A robot gripper takes microplates out of a rack with two fingers, one on each side of the plate. Sizes are in mm: x out from the tool axis, z down from the middle of the gripper.
- Mount: the end of a sliding jaw, x 80 to 86, z 4 to 25.5, with M3 threads at z 11 and 19 and 2 mm dowels at z 7 and 23, all at x 83. On the other side of the gripper the same jaw is turned over, to negative z.
- When the gripper shuts, the opposite jaw's free end, at negative z, must stop against this finger.
- Rubber pad: 22 x 12, bonded on at x 157 to 179, z 14 to 26.
- Beyond x 104 the finger is between shelves, with room only from z −1 to 28.
- Grip: 17 N at the pad. Collisions will happen.
- 100 a year.

Left and right differ only by being turned over. If the root carries the holes twice, mirrored about the middle, one flat part serves both sides. The unused half is then exactly where the opposite jaw needs its stop.

It is laser-cut from 5 mm aluminium 7075, with the holes drilled and reamed in a jig. The root is 51 mm high and ends at x 100, outside the rack. From there an arm 8 mm high runs in between the shelves to a 24 x 14 mm head for the pad.

At the start of the arm, 17 N on a 68 mm lever gives 1,156 / 33.3 = 35 MPa. That is far below what 7075 stands, and the margin is for collisions. The pad gives way by about 0.4 mm: 0.3 in the arm and 0.1 in the root. The dowel holes are 2.05 mm, so both pins enter together as long as the 16 mm between the holes matches that between the pins within 0.04 mm. The jig must hold that.

The model, in FreeCAD:

```python
"""Finger, drawn flat: x as in the brief, the brief's z along y, the thickness along z."""

import math
import FreeCAD as App
import Part
from FreeCAD import Vector

DOWEL_PLAY = 0.05
JAW_X = (80, 86)
JAW_BACK = 25.5
FINGER_DOWELS = (7, 23)
FINGER_T = 5
FINGER_SCREWS = (11, 19)
PAD_X = (156, 180)
PAD_Z = (13, 27)
CLEAR = {2: 2.4, 2.5: 2.9, 3: 3.4, 4: 4.5, 5: 5.5, 6: 6.6, 8: 9}


def rounded(corners):
    """A closed wire through corners (u, v) or (u, v, radius)."""
    path = []
    for before, (u, v, *r), after in zip(corners[-1:] + corners[:-1], corners, corners[1:] + corners[:1]):
        p = Vector(u, v, 0)
        if not r:
            path.append([p])
            continue
        a = (Vector(before[0], before[1], 0) - p).normalize()
        b = (Vector(after[0], after[1], 0) - p).normalize()
        half = a.getAngle(b) / 2
        reach = r[0] / math.tan(half)
        middle = p + (a + b).normalize() * (r[0] / math.sin(half) - r[0])
        path.append([p + a * reach, middle, p + b * reach])
    edges = []
    for points, after in zip(path, path[1:] + path[:1]):
        if len(points) == 3:
            edges.append(Part.Arc(*points).toShape())
        edges.append(Part.LineSegment(points[-1], after[0]).toShape())
    return Part.Wire(edges)


def drill(points, d):
    return [Part.makeCylinder(d / 2, FINGER_T + 2, Vector(x, y, -1)) for x, y in points]


def finger():
    (x0, x1), (z0, z1) = PAD_X, PAD_Z
    outline = [
        (JAW_X[0] - 2, -JAW_BACK, 2),
        (JAW_X[1] + 6, -JAW_BACK, 2),
        (JAW_X[1] + 6, z0 + 1, 3),
        (x0, z0 + 1),
        (x0, z0),
        (x1, z0, 1.5),
        (x1, z1, 1.5),
        (x0, z1, 1.5),
        (x0, z0 + 9, 1.5),
        (JAW_X[1] + 14, z0 + 9),
        (JAW_X[1] + 8, JAW_BACK),
        (JAW_X[0] - 2, JAW_BACK, 2),
    ]
    both = lambda heights: [(sum(JAW_X) / 2, s * z) for s in (1, -1) for z in heights]
    body = Part.Face(rounded(outline)).extrude(Vector(0, 0, FINGER_T))
    return body.cut(drill(both(FINGER_SCREWS), CLEAR[3]) + drill(both(FINGER_DOWELS), 2 + DOWEL_PLAY))


result = finger()
Part.show(result)
```
